Eight M8 screws hold a sloping deck down on a vehicle's hull. This note covers the two at the low, rear end; that makes 200 pieces a year.

The screw stands upright and goes into a tapped rim bar. Above that bar's level top, the deck's upper face lies 33.4 mm up at the screw's axis, and slopes by 2.5 degrees. The deck is 3 mm steel. A sponge seal between hull and deck frame must not be crushed by the screw, so the clamping force, about 15 kN, has to go straight down to the bar. The screw has a 14 mm head on a 14 mm bonded seal, which keeps rain out only on a face square to the screw. A welded upright plate stands 10.5 mm from the axis. Expect rain, mud and frequent removal.

A plain sleeve does both jobs: it carries the clamping force to the rim, and gives the seal a level face in a sloping deck. It is drilled from 18 mm bright bar, faced to length, and welded through the deck. The seam closes the gap round it.

At 35 mm long, it stands proud of the deck even on the uphill side, by 35 − 33.8 = 1.2 mm, so water doesn't pool on the seal's face and the weld stays below it.

The 18 mm diameter leaves 1.5 mm to the upright plate. With a 9 mm bore for the M8 screw and 0.5 mm chamfers outside, the end faces are 17 mm wide. The upper one holds the 14 mm seal, and under it bears 15,000 / 90 = 167 MPa, which mild steel takes.

CAD program (FreeCAD, mm):

```python
"""Rear deck spacer."""

import FreeCAD as App
import Part
from FreeCAD import Vector

CLEAR = {3: 3.4, 4: 4.5, 6: 6.6, 8: 9, 10: 11, 12: 13.5, 16: 17.5}  # ISO 273 medium
DECK_SPACER_D = 18
DECK_SPACERS = {"rear": (35, 45), "second": (48, 60), "third": (68, 80), "front": (81, 90)}  # lengths of each row's spacer and screw


def rims(shape, *places):
    """The circular edges about the axis at each (diameter, z)."""
    return [e for e in shape.Edges if isinstance(e.Curve, Part.Circle) for d, z in places
            if abs(2 * e.Curve.Radius - d) < 1e-3 and (e.Curve.Center - Vector(0, 0, z)).Length < 1e-3]


def sleeve(od, bore_d, length, edge=0):
    body = Part.makeCylinder(od / 2, length)
    body = body.cut(Part.makeCylinder(bore_d / 2, length))
    if edge:
        body = body.makeChamfer(edge, rims(body, (od, 0), (od, length)))
    return body


row = "rear"

result = sleeve(DECK_SPACER_D, CLEAR[8], DECK_SPACERS[row][0], 0.5)
Part.show(result)
```
